A sealed outdoor solar connector needs its rear closed and its outlet socket carried. The datum is the joint face with the body; plus is outward.

- Body: outline 61.8 x 18.8 mm with round ends, chamber 57.8 x 14.8 mm and 3 mm deep.
- In the chamber, a busbar 10 mm wide has its back at -1.5 mm and must not rattle. Rivet heads stand on it: 6.8 mm across and 1 mm high at the centre, 4.5 mm across and 1.5 mm high at 21.5 mm to either side.
- A live 4 mm pin leaves along the centre axis.
- The socket's 18.8 mm collar seats at +13 mm. Its spigot is 13.5 mm across and 4 mm long, 14.0 mm over the first 1.2 mm, with two notches 1.7 mm wide, above and below the axis.
- Loads: 50 N on the socket or busbar, either way. Leads also pull the body's three plugs away from the cover with 50 N each, so up to 150 N passes through the joint to the rail fixing.
- Fixing to a rail by M4 screw or 3.6 mm cable tie, across the thickness.
- Permanent watertight joints, V-0, -40 to +90 °C.
- 200,000 a year.

The cover is moulded in V-0 polycarbonate and welded by ultrasound, since the joints are permanent. A tongue 14.6 mm wide and 2.8 mm long finds the chamber. At its root a step overlaps the chamber wall by 0.2 mm a side and melts, and a 0.4 mm bead outside it makes a second seal.

The plate is 3 mm thick, with a 1 mm recess that clears the taller rivet heads by 1 mm and leaves 2 mm of wall. Four cross ribs reach for the busbar. Their pointed ridges are 0.25 mm too long and melt down in the weld, so the bar is clamped despite moulding tolerances.

The neck has a 13.6 mm seat with two keys for the socket, and a 4.6 mm hole passes the pin. Two lugs beside the neck, 6 mm thick with 4.5 mm holes, take the screw or tie. They lie on the mould's parting plane, so the halves form lugs and holes without a slide.

The model, in build123d:

```python
"""Cover."""

from math import radians, tan
from build123d import *

WAYS, PITCH, BODY_D, NECK_D, WALL = 3, 21.5, 18.8, 17.2, 2
DRAFT = 1
CORE_DRAFT = 0.5
EDGE = 0.3
BREAK = 0.2
CORNER_R = 0.6
PORTS = [(k - (WAYS - 1) / 2) * PITCH for k in range(WAYS)]
SPAN = PORTS[-1] - PORTS[0]
SPIGOT_D = 13.5
SPIGOT_PLAY = 0.1
KEY_W = 1.5
KEY_H = 1.5
KEY_AT = 2
TONGUE_L, TONGUE_T, TONGUE_PLAY = 2.8, 1.3, 0.2
SHEAR, SHEAR_L, BEAD_H, BEAD_LAND = 0.2, 1.2, 0.4, 0.05  # steps and beads are drawn as moulded, sunk into the face they melt with
SEAT_D = SPIGOT_D + SPIGOT_PLAY
CHAMBER_D = BODY_D - 2 * WALL
CHAMBER_L = 3
PLATE_T, NECK_L = 3, 13
LUG_X, LUG_Z, LUG_R, LUG_T, LUG_HOLE = 12, 8, 3.5, 6, 4.5  # for a cable tie, or an M4 screw on a spacer
LUG_ROOT, LUG_SLOPE = 12.5, 10
GUSSET_X, GUSSET_SLOPE = 25, 20
RECESS, PIN_HOLE = PLATE_T - WALL, 4.6
PAD_XS, PAD_W, RIDGE_H, RIDGE_MELT = (5.5, 16.5), 1.2, 0.55, 0.25  # ribs that clamp the busbar, with ridges as moulded
BAR_T = 1.5
BAR_BACK = BAR_T - CHAMBER_L


def rise(length, angle=DRAFT):
    return length * tan(radians(angle))


def turned(*corners):
    """A round solid about Z through corners (diameter, z), or (diameter, z, blend radius)."""
    with BuildPart() as solid:
        with BuildSketch(Plane.XZ) as half:
            Polygon((0, corners[0][1]), *[(d / 2, z) for d, z, *_ in corners if d], (0, corners[-1][1]), align=None)
            for d, z, radius in (corner for corner in corners if len(corner) == 3):
                fillet(half.vertices().sort_by_distance((d / 2, z))[0], radius)
        revolve(axis=Axis.Z)
    return solid.part


def gabled(plane, start, end):
    """A bar square to the plane, whose end falls away by the draft on both sides of the parting."""
    half = BODY_D / 2
    with BuildPart() as bar:
        with BuildSketch(plane):
            Polygon((-half, start), (half, start), (half, end - rise(half)), (0, end), (-half, end - rise(half)), align=None)
        extrude(amount=SPAN, both=True)
    return bar.part


def rim(piece, z):
    """The edges round the flat floor at that height."""
    return min(piece.faces().filter_by(Plane.XY), key=lambda face: abs(face.center().Z - z)).outer_wire().edges()


def keys(depth, play=0):
    """Two ribs in a neck that set the angle of a plug or socket; with play, their notches in its spigot."""
    with BuildPart() as ribs:
        with BuildSketch(Plane.XY.offset(play - KEY_AT)):
            with GridLocations(0, SPIGOT_D, 1, 2):
                Rectangle(KEY_W + play, 2 * KEY_H)
        extrude(amount=-depth, taper=-CORE_DRAFT)
    return ribs.part


def neck_bore(floor, end):
    """The hollow of a neck, which ends in the keyed seat for a spigot."""
    return turned((SEAT_D - 2 * rise(end - floor, CORE_DRAFT), floor, CORNER_R), (SEAT_D, end)) - Pos(0, 0, end) * keys(end - floor)


tongue_d, bead_d, lug_end = CHAMBER_D - TONGUE_PLAY, BODY_D - WALL, LUG_X + LUG_R
rib_end = BAR_BACK + RIDGE_H - RIDGE_MELT
with BuildPart() as cover:
    with BuildSketch():
        SlotCenterToCenter(SPAN, BODY_D)
    extrude(amount=PLATE_T)
    chamfer(cover.edges().group_by(Axis.Z)[0], BREAK)
    fillet(cover.edges().group_by(Axis.Z)[-1], CORNER_R)
    add(gabled(Plane.YZ, 0, PLATE_T), mode=Mode.INTERSECT)
    with BuildSketch():
        Circle(NECK_D / 2)
    extrude(amount=NECK_L)
    # Screw lugs and their gussets
    with BuildSketch(Plane.XZ) as lugs:
        Polygon((0, WALL), (lug_end, WALL), (lug_end, LUG_ROOT - rise(lug_end - SPIGOT_D / 2, LUG_SLOPE)),
                (SPIGOT_D / 2, LUG_ROOT), (0, LUG_ROOT), align=None)
        fillet(lugs.vertices().group_by(Axis.X)[-1].sort_by(Axis.Y)[-1], LUG_R)
        mirror(about=Plane.YZ)
    extrude(amount=LUG_T / 2, both=True, taper=DRAFT)
    with BuildSketch(Plane.XZ):
        foot = PLATE_T - EDGE
        Polygon((-GUSSET_X, foot), (GUSSET_X, foot), (0, foot + rise(GUSSET_X, GUSSET_SLOPE)), align=None)
    extrude(amount=WALL / 2, both=True)
    with BuildSketch(Plane.XZ):
        with Locations((-LUG_X, LUG_Z), (LUG_X, LUG_Z)):
            Circle(LUG_HOLE / 2)
    extrude(amount=LUG_T / 2, both=True, taper=-DRAFT, mode=Mode.SUBTRACT)
    # Weld bead, tongue and shear step
    with BuildSketch(-Plane.XY):
        SlotCenterToCenter(SPAN, bead_d + 2 * BEAD_H)
    extrude(amount=BEAD_H, taper=45)
    with BuildSketch(Plane.XY.offset(-BEAD_H)):
        SlotCenterToCenter(SPAN, bead_d - 2 * BEAD_LAND)
    extrude(amount=BEAD_H, taper=45, mode=Mode.SUBTRACT)
    with BuildSketch(-Plane.XY):
        SlotCenterToCenter(SPAN, tongue_d)
    extrude(amount=TONGUE_L, taper=DRAFT)
    with BuildSketch(-Plane.XY):
        SlotCenterToCenter(SPAN, CHAMBER_D + 2 * SHEAR)
    extrude(amount=SHEAR_L, taper=DRAFT)
    # Recess for the rivet heads, and ribs whose ridges melt down onto the busbar in the weld
    with BuildSketch(Plane.XY.offset(-TONGUE_L)):
        SlotCenterToCenter(SPAN, tongue_d - 2 * TONGUE_T)
    extrude(amount=TONGUE_L + RECESS, taper=DRAFT, mode=Mode.SUBTRACT)
    fillet(rim(cover, RECESS), CORNER_R)
    with BuildSketch(Plane.XY.offset(rib_end)) as ribs:
        with Locations([(side * x, 0) for x in PAD_XS for side in (-1, 1)]):
            Rectangle(PAD_W, tongue_d - TONGUE_T)
    extrude(amount=RECESS - rib_end, taper=-DRAFT)
    extrude(ribs.sketch, amount=-RIDGE_H, taper=45)
    add(neck_bore(PLATE_T, NECK_L), mode=Mode.SUBTRACT)
    Hole(PIN_HOLE / 2)

result = cover.part
```
